Lower half of a toy quadcopter's body, to which the rest is screwed. Origin: its middle at ground level, camera toward -y.

- Upper shell: a hexagon 102 mm across flats, at 50. Its 2.9 mm bosses end at 52, at (±34.5, ±9.5), screwed from below.
- Four diagonal arms, with leads rising at their roots: 27.5 to 32 high, 26 mm wide at 29 mm out, 16.5 mm at 117 mm, both 0.2 mm less at the top. Screws at 24.7 mm (face at 29) and 40.5 mm (face at 32).
- Battery cage: screws at (±17.5, ±17.5), face at 41.4. Its front legs, 3 mm wide, stand on the floor at (±9.3, -22.7).
- Circuit board: underside at 45, on grommets at (±16, -2) and (±16, 27). Its power switch, at (0, 26), is pushed from above.
- Camera: 8 mm square, axis at 40.5, back at y -38.5.
- Battery door in the floor at 29: 25.4 mm wide, y -22 to 24, narrower ends to -34 and 27.
- All screws: 1.4 mm tapping; the shell's have 2.7 mm heads.
- Each arm lifts 0.6 N at 134 mm.
- Cooling air enters here.
- 100,000 a year.

The bowl carries every load between arms, battery and board, yet must be light. I mould it in polypropylene with 0.7 mm walls. It widens from 77 mm across flats at the floor to 102 mm at the seam, so it leaves the mould freely. Only the lens opening needs a slide.

Each arm lies in a tapered seat with 0.2 mm of play a side, which keys it against turning. Its lift makes 0.6 x 93.9 = 56 N mm at the outer screw, so the inner one, 15.8 mm away, takes 3.6 N. A rib over each seat ties both screw posts to the wall. The inner post also takes the cage's screw from above, with a pilot hole at each end.

The board's posts are cored from below against sink marks. The shell's screws sit in wells 3 mm wide. Fourteen slots beside the door let in air.

The part in FreeCAD (millimetres):

```python
"""Lower bowl."""

import math
import FreeCAD as App
import Part
from FreeCAD import Vector

WALL = 0.7  # polypropylene airframe
ABS_WALL = 0.9
DRAFT = math.tan(math.radians(0.6))
PLAY = 0.1  # between mouldings that sit in each other
CATCH_PLAY = 0.15  # between the cage's front legs and the toes that back them
SMALL_PILOT = 1.1
SMALL_CLEAR = 1.6
SMALL_BOSS = 2.9
SMALL_WELL = 3.0
PILOT_DEPTH = 5
SCREW_SEAT = 0.8  # plastic under a screw's head
ROTOR_XY = 95
ARM_REACH = math.hypot(ROTOR_XY, ROTOR_XY)
ARM_ANGLES = (-45, -135, 135, 45)  # front left, front right, rear right, rear left; the nose points to -y
BELLY_Z = 29
SEAM_Z = 50
FLOOR_Z = BELLY_Z + WALL
SEAM_RING = (SEAM_Z, 51, 10, 2.2)
BOWL_RINGS = ((BELLY_Z, 38.5, 8, 1.4), (39.5, 46.5, 9, 1.8), SEAM_RING)
SHELL_SCREWS = [(x, y) for x in (-34.5, 34.5) for y in (-9.5, 9.5)]
SHELL_BOSS_Z = 52
BELLY_VENT_X, BELLY_VENT_LS, BELLY_VENT_W, BELLY_VENT_PITCH = 20, (25, 25, 21, 15, 11, 11, 9), 2, 3
LENS_Z, LENS_Y, LENS_TILT = 40.5, -47.05, 30
LENS_HOLE, LENS_RING, LENS_DISH, LENS_DISH_DEPTH = 4.2, 7, 12, 0.5
ARM_Z = 27.5
ARM_TOP_Z = 32
ARM_ROOT_R = 29  # from the middle of the body
ARM_ROOT_X, ARM_END_X = ARM_ROOT_R - ARM_REACH, -17
ARM_ROOT_W = 26
ARM_END_W = 16.5
INNER_SCREW_R, OUTER_SCREW_R = 24.7, 40.5  # one through the arm's heel under the belly, one at the bowl's edge
INNER_SCREW_X, OUTER_SCREW_X = INNER_SCREW_R - ARM_REACH, OUTER_SCREW_R - ARM_REACH
GUSSET_Z = 38.5  # top of the bowl's rib over each arm
SEAT_WINDOW_L = 7.4
SEAT_WINDOW_YS = (0.6, 11)
SOCKET_DEPTH = 0.8
CELL_W, CELL_L, CELL_T = 25, 43, 8  # lithium polymer pouch 802540 with its protection board
LEAD_ROOM = 3.7
BAY_W, BAY_L, BAY_TOP_Z = CELL_W + 1, CELL_L + 1.5, FLOOR_Z + CELL_T + LEAD_ROOM
CAGE_SCREW_XY = INNER_SCREW_R * math.cos(math.radians(45))  # the cage ties the four posts that the arms' heels are screwed to
CAGE_SCREWS = [(x * CAGE_SCREW_XY, y * CAGE_SCREW_XY) for y in (-1, 1) for x in (-1, 1)]
CAGE_LEG = 3
PLUG_BAY_W, DOOR_GAP = 15, 0.2  # room for a finger at the plug and the cell's end
HINGE_Y = -32
HINGE_D = 1.6
BEAM_X = PLUG_BAY_W / 2 + DOOR_GAP + PLAY + ABS_WALL / 2
END_LEG_X, END_LEG_Y = BEAM_X + (CAGE_LEG - ABS_WALL) / 2, (BAY_L + ABS_WALL) / 2
LATCH_Y = 22.6
LATCH_W = 11
LATCH_T = 1.25
LATCH_GAP = 2
LATCH_END_Y = LATCH_Y + 2 * LATCH_T + LATCH_GAP
BOARD_L = 36
BOARD_T = 0.8
BOARD_Y = 12.5
BOARD_Z = 45
BOARD_HOLES = [(x, y) for x in (-16, 16) for y in (-14.5, 14.5)]  # the switch lies between them
BOARD_TOP_Z = BOARD_Z + BOARD_T
GROMMET_FLANGE = 1.2
POST_FIN = 2.8
BACKSTOP_Y, BACKSTOP_W, BACKSTOP_GAP = BOARD_Y + BOARD_L / 2 - 0.8, 3, 0.5  # a rib just behind the switch meets the board on a hard push
CAMERA_W = 8
CAMERA_L = 4
CAMERA_BACK_Y = -38.5


def turned(shape, angle):
    """A copy turned about the z axis."""
    return shape.rotated(Vector(0, 0, 0), Vector(0, 0, 1), angle)


def at_points(shape, points):
    """A copy at each point in plan."""
    return [shape.translated(Vector(x, y, 0)) for x, y in points]


def on_pods(shape):
    """A copy for each arm, drawn from the rotor's axis."""
    return [turned(shape.translated(Vector(ARM_REACH, 0, 0)), angle) for angle in ARM_ANGLES]


def post(d, root_z, end_z):
    """A drafted round, d across at its free end."""
    length = abs(end_z - root_z)
    return Part.makeCone(d / 2 + DRAFT * length, d / 2, length, Vector(0, 0, root_z), Vector(0, 0, end_z - root_z))


def pin(d, z0, z1):
    """A straight round between two heights."""
    return Part.makeCylinder(d / 2, abs(z1 - z0), Vector(0, 0, min(z0, z1)))


def pilot(d, mouth_z, way):
    """A drafted hole for a tapping screw, d across half way down; way is 1 if it runs upward."""
    return post(d - DRAFT * PILOT_DEPTH, mouth_z, mouth_z + way * PILOT_DEPTH)


def rib(x0, x1, thick, root_z, end_z):
    """A drafted rib along x, as thick as given at its free edge."""
    wires = []
    for z, g in ((root_z, DRAFT * abs(end_z - root_z)), (end_z, 0)):
        points = [Vector(x0 - g, -thick / 2 - g, z), Vector(x1 + g, -thick / 2 - g, z),
                  Vector(x1 + g, thick / 2 + g, z), Vector(x0 - g, thick / 2 + g, z)]
        wires.append(Part.makePolygon(points + points[:1]))
    return Part.makeLoft(wires, True, True)


def rounded(corners, radius, z):
    """A level polygon with round corners."""
    points = [Vector(x, y, z) for x, y in corners]
    arcs = []
    for before, corner, after in zip(points[-1:] + points[:-1], points, points[1:] + points[:1]):
        u = (before - corner).normalize()
        v = (after - corner).normalize()
        half = u.getAngle(v) / 2
        middle = (u + v).normalize()
        reach = radius / math.tan(half)
        arcs.append((corner + u * reach, corner + middle * (radius / math.sin(half) - radius), corner + v * reach))
    edges = []
    for arc, following in zip(arcs, arcs[1:] + arcs[:1]):
        edges.append(Part.Arc(*arc).toShape())
        edges.append(Part.LineSegment(arc[2], following[0]).toShape())
    return Part.Wire(edges)


def hexagon(ring, inset=0):
    """One ring of the body, with swelling sides and round corners."""
    level, flats, radius, swell = ring
    flats, radius = flats - inset, radius - inset
    half_side = (flats - swell) * math.tan(math.radians(30))
    side_r = (half_side ** 2 + swell ** 2) / (2 * swell)
    back = side_r - flats  # each side's arc is centred this far beyond the middle
    corner_r = math.sqrt((side_r - radius) ** 2 - (back / 2) ** 2) - back * math.cos(math.radians(30))

    def polar(r, angle):
        return Vector(r * math.cos(math.radians(angle)), r * math.sin(math.radians(angle)), level)

    sides = []
    for k in range(6):
        middle = 60 * k + 30
        centre = polar(-back, middle)
        start, end = [centre + (polar(corner_r, a) - centre) * (side_r / (side_r - radius)) for a in (middle - 30, middle + 30)]
        sides.append((start, polar(flats, middle), end))
    edges = []
    for k in range(6):
        edges.append(Part.Arc(*sides[k]).toShape())
        edges.append(Part.Arc(sides[k][2], polar(corner_r + radius, 60 * (k + 1)), sides[(k + 1) % 6][0]).toShape())
    return Part.Wire(edges)


def body_sections(rings, wall=0):
    """The three rings of bowl or shell, moved in by a wall that is measured square to the slope."""
    low, high = ((b[1] - a[1]) / (b[0] - a[0]) for a, b in zip(rings, rings[1:]))
    slopes = (1.5 * low - 0.5 * high, (low + high) / 2, 1.5 * high - 0.5 * low)
    return [hexagon(ring, wall * math.hypot(1, slope)) for ring, slope in zip(rings, slopes)]


def arm_section(z, inset=0):
    """The arm in plan. It widens toward the root, which keys it in its seat."""
    root, end = ARM_ROOT_W / 2 - inset, ARM_END_W / 2 - inset
    return rounded([(ARM_ROOT_X + inset, -root), (ARM_END_X, -end), (ARM_END_X, end), (ARM_ROOT_X + inset, root)], 1.6 - inset, z)


def seat_windows(inner_y, z):
    """Two openings through a wall that begins at z, where the arm's root lies under the bowl."""
    x0, x1, outer_y = ARM_ROOT_X + 1.2, ARM_ROOT_X + 1.2 + SEAT_WINDOW_L, SEAT_WINDOW_YS[1]
    return [Part.Face(rounded([(x0, side * inner_y), (x1, side * inner_y), (x1, side * outer_y), (x0, side * outer_y)], 1, z)).extrude(Vector(0, 0, WALL))
            for side in (-1, 1)]


def bay_opening(grow=0):
    """The door's opening: over the cell, the bend of its leads and the latch."""
    front = 0.3 - BAY_L / 2 - grow
    hinge = HINGE_Y - HINGE_D - grow
    boxes = [Part.makeBox(w, y1 - y0, WALL, Vector(-w / 2, y0, BELLY_Z)) for w, y0, y1 in (
        (BAY_W - 0.6 + 2 * grow, front, LATCH_Y + LATCH_T + grow),
        (PLUG_BAY_W + 2 * grow, hinge, hinge - HINGE_Y),
        (LATCH_W + 2 * grow, 0, LATCH_END_Y + grow))]
    return boxes[0].multiFuse(boxes[1:]).removeSplitter()


def vent(x, length):
    """A slot along y through the belly."""
    r, y = BELLY_VENT_W / 2, (length - BELLY_VENT_W) / 2
    a, b = Vector(x + r, -y, BELLY_Z), Vector(x + r, y, BELLY_Z)
    c, d = Vector(x - r, y, BELLY_Z), Vector(x - r, -y, BELLY_Z)
    outline = Part.Wire([
        Part.LineSegment(a, b).toShape(),
        Part.Arc(b, Vector(x, y + r, BELLY_Z), c).toShape(),
        Part.LineSegment(c, d).toShape(),
        Part.Arc(d, Vector(x, -y - r, BELLY_Z), a).toShape(),
    ])
    return Part.Face(outline).extrude(Vector(0, 0, WALL))


POSTS = [(x, y + BOARD_Y) for x, y in BOARD_HOLES]
LENS_ORIGIN = Vector(0, LENS_Y, LENS_Z)
LENS_DIR = Vector(0, -math.cos(math.radians(LENS_TILT)), -math.sin(math.radians(LENS_TILT)))

grommet_z = BOARD_Z - GROMMET_FLANGE
post_top_z = BOARD_TOP_Z + GROMMET_FLANGE

# the room, less what stands in it
room = Part.makeLoft(body_sections(BOWL_RINGS, WALL), True, False, False, 8)
room = room.common(Part.makeBox(120, 120, 30, Vector(-60, -60, FLOOR_Z)))
hood = Part.makeLoft([arm_section(z, -PLAY - WALL - more) for z, more in ((BELLY_Z, 0.1), (ARM_TOP_Z + WALL, 0))], True, True)
footings = at_points(pin(2 * POST_FIN + 1, BELLY_Z, SEAM_Z), POSTS)
left_windows, right_windows = [on_pods(window) for window in seat_windows(SEAT_WINDOW_YS[0], ARM_TOP_Z)]
for pod_hood, left, right in zip(on_pods(hood), left_windows, right_windows):  # the motor's plug comes up through a window
    room = room.cut(pod_hood.cut([left.cut(footings), right.cut(footings)]))
outer_boss = post(SMALL_BOSS + 0.3, ARM_TOP_Z, ARM_TOP_Z + PILOT_DEPTH + WALL)
room = room.cut(on_pods(outer_boss.translated(Vector(OUTER_SCREW_X, 0, 0))))
room = room.cut(on_pods(rib(INNER_SCREW_X, SEAM_RING[1] - ARM_REACH, WALL, BELLY_Z, GUSSET_Z)))  # ties post, boss and wall
room = room.cut(at_points(post(SMALL_BOSS, BELLY_Z, BAY_TOP_Z), CAGE_SCREWS))
room = room.cut(at_points(post(SMALL_BOSS, BELLY_Z, post_top_z), POSTS))
room = room.cut(at_points(turned(rib(-POST_FIN, POST_FIN, WALL, BELLY_Z, grommet_z), 90), POSTS))
backstop = rib(-BACKSTOP_W / 2, BACKSTOP_W / 2, WALL, BELLY_Z, BOARD_Z - BACKSTOP_GAP)
room = room.cut(backstop.translated(Vector(0, BACKSTOP_Y, 0)))
room = room.cut(turned(rib(0, 20, WALL, BELLY_Z, GUSSET_Z - 2), 90).translated(Vector(0, BACKSTOP_Y, 0)))
# toes that back the cage's front legs, so that a crash can't fold them
toe = turned(rib(0, CAGE_LEG, WALL, BELLY_Z, ARM_TOP_Z), -90)
room = room.cut(at_points(toe, [(side * END_LEG_X, -END_LEG_Y - ABS_WALL / 2 - CATCH_PLAY) for side in (-1, 1)]))
# pocket for the 8 x 8 camera head: two cheeks, and a seat with a step before the head's front face
cheek_x, seat_z = (CAMERA_W + WALL) / 2 + PLAY, LENS_Z - CAMERA_W / 2
for x, end, top in ((-cheek_x, CAMERA_BACK_Y, seat_z + CAMERA_W), (cheek_x, CAMERA_BACK_Y, seat_z + CAMERA_W),
                    (0, CAMERA_BACK_Y, seat_z), (0, CAMERA_BACK_Y - CAMERA_L - PLAY, seat_z + 0.8)):
    room = room.cut(turned(rib(-SEAM_RING[1], end, WALL, BELLY_Z, top), 90).translated(Vector(x, 0, 0)))
room = room.cut(Part.makeCone(LENS_DISH / 2 - 1, LENS_DISH / 2 + 2, 1, LENS_ORIGIN - LENS_DIR * (WALL + LENS_DISH_DEPTH), LENS_DIR))

bowl = Part.makeLoft(body_sections(BOWL_RINGS), True, False, False, 8).cut(room)

# wells for the shell's screws
bowl = bowl.fuse(at_points(post(SMALL_WELL + 2 * WALL, BELLY_Z + WALL / 2, SHELL_BOSS_Z + SOCKET_DEPTH), SHELL_SCREWS))
bowl = bowl.cut(at_points(post(SMALL_WELL, BELLY_Z, SHELL_BOSS_Z - SCREW_SEAT), SHELL_SCREWS))
bowl = bowl.cut(at_points(pin(SMALL_BOSS + PLAY, SHELL_BOSS_Z, SHELL_BOSS_Z + SOCKET_DEPTH), SHELL_SCREWS))
bowl = bowl.cut(at_points(pin(SMALL_CLEAR, SHELL_BOSS_Z - SCREW_SEAT, SHELL_BOSS_Z), SHELL_SCREWS))

# arm seats, each with two pilot holes
seat = Part.makeLoft([arm_section(z, -PLAY - more) for z, more in ((ARM_Z, 0.1), (ARM_TOP_Z, 0))], True, True)
bowl = bowl.cut(on_pods(seat))
for x, z in ((INNER_SCREW_X, BELLY_Z), (OUTER_SCREW_X, ARM_TOP_Z)):
    bowl = bowl.cut(on_pods(pilot(SMALL_PILOT, z, 1).translated(Vector(x, 0, 0))))
bowl = bowl.cut(at_points(pilot(SMALL_PILOT, BAY_TOP_Z, -1), CAGE_SCREWS))
bowl = bowl.cut(at_points(pilot(SMALL_PILOT, post_top_z, -1), POSTS))
bowl = bowl.cut(at_points(post(SMALL_BOSS - 2 * WALL, BELLY_Z, post_top_z - PILOT_DEPTH - WALL), POSTS))  # cored against sinks
bowl = bowl.cut(bay_opening(DOOR_GAP))

# air for the boards comes in here and leaves round the lid
bowl = bowl.cut([vent(side * (BELLY_VENT_X + k * BELLY_VENT_PITCH), length) for k, length in enumerate(BELLY_VENT_LS) for side in (-1, 1)])

# the lens looks out of a shallow dish with a ring in it
profile = [(0, 1), (0, -LENS_DISH_DEPTH), (LENS_RING / 2 - 1.2, -LENS_DISH_DEPTH), (LENS_RING / 2, -0.1), (LENS_RING / 2 + 0.6, -LENS_DISH_DEPTH),
           (LENS_DISH / 2 - 0.4, -LENS_DISH_DEPTH), (LENS_DISH / 2 + 0.8, 1)]
points = [LENS_ORIGIN + Vector(r, 0, 0) + LENS_DIR * h for r, h in profile]
dish = Part.Face(Part.makePolygon(points + points[:1])).revolve(LENS_ORIGIN, LENS_DIR, 360)
bowl = bowl.cut(dish)
bowl = bowl.cut(Part.makeCylinder(LENS_HOLE / 2, 10, Vector(0, CAMERA_BACK_Y - CAMERA_L, LENS_Z), Vector(0, -1, 0)))

result = bowl.removeSplitter()
Part.show(result)
```
